- Carries the undriven end of a floor-scrubbing roller and turns with it.
- Datum: the outer face of the door that holds the bearings. Inward distances are negative.
- Two bearings, 15 × 32 × 9, lie side by side from −15 to +3 mm. A lip seal for a 20 mm shaft runs from −20.5 to −16.5 mm, and the housing ends at −21 mm.
- A closed cap leaves room out to +8 mm.
- The roller's end face is at −45 mm. Its 20.1 mm bore reaches −83 mm, and a 5.1 mm cross slot reaches −76 mm.
- A coil spring with a 22.8 mm bore must push the roller away from the door. It bears on the roller at −61.6 mm and is 36 mm long when fitted.
- Load: 90 N across the shaft, from the roller.
- Constant spray and detergent.
- 600 are needed a year.

Constant spray decides the material: stainless 304, turned from bar, with no coating to wear off under the seal.

The 20 mm body runs from −77 to −15 mm. It fills the seal and the roller's bore and ends 6 mm short of the bore's floor. A 5 mm cross hole at −68 mm takes a pin that sits in the roller's slot. Below the pin 5.5 mm of slot remains, so the roller can float endwise against the spring.

A 32 mm collar, 4 mm thick, does two jobs. Its inner face at −25.5 mm is the spring's seat. Its outer face turns 0.5 mm from the housing and slings water away from the seal.

The collar also means that the seal can only go on over the shoulder at −15 mm, where a sharp 20 mm edge could cut the lip. So the edge has a smooth 30° lead-in, 1.4 mm long, down to 18.4 mm: it stops 0.1 mm short of the seal and leaves the bearing a shoulder 1.7 mm high.

The 15 mm seat carries both bearings against the shoulder at −15 mm, with a circlip groove at +3 mm. The end at +7 mm clears the cap by 1 mm. Bending at the shoulder is 90 × 54 = 4.9 N·m, about 15 MPa.

CAD program (CadQuery, mm):

```python
"""Idle stub."""

import cadquery as cq

ROLLER_STAGGER = 32

HOUSING_DEPTH = 21
STUB_SEAT = -15
CROSS_PIN_Z = -36
STUB_TIP = -45
COLLAR_Z = -HOUSING_DEPTH - 4.5
SEAL_LEAD = (18.4, 1.4)  # the shoulder's lead-in: small end, length
end = 7
longer = ROLLER_STAGGER

stub = (
    cq.Workplane("XZ")
    .polyline([
        (0, STUB_TIP - longer),
        (10 - 0.8, STUB_TIP - longer),
        (10, STUB_TIP - longer + 0.8),
        # the collar slings water off the bearings
        (10, COLLAR_Z),
        (16, COLLAR_Z),
        (16, COLLAR_Z + 4),
        (10, COLLAR_Z + 4),
        # smooth, 30 degrees; the seal's lip slides on over it
        (10, STUB_SEAT - SEAL_LEAD[1]),
        (SEAL_LEAD[0] / 2, STUB_SEAT),
        # 6002 seat, k6
        (15.01 / 2, STUB_SEAT),
        (15.01 / 2, STUB_SEAT + 18),
        # DIN 471 groove
        (14.3 / 2, STUB_SEAT + 18),
        (14.3 / 2, STUB_SEAT + 18 + 1.1),
        (14.99 / 2, STUB_SEAT + 18 + 1.1),
        (14.99 / 2, end - 0.8),
        (14.99 / 2 - 0.8, end),
        (0, end),
    ])
    .close()
    .revolve(360, (0, 0), (0, 1))
)

cross_pin = (
    cq.Workplane("YZ", origin=(0, 0, CROSS_PIN_Z - longer))
    .circle(5 / 2)
    .extrude(12, both=True)
)

result = stub.cut(cross_pin)
```
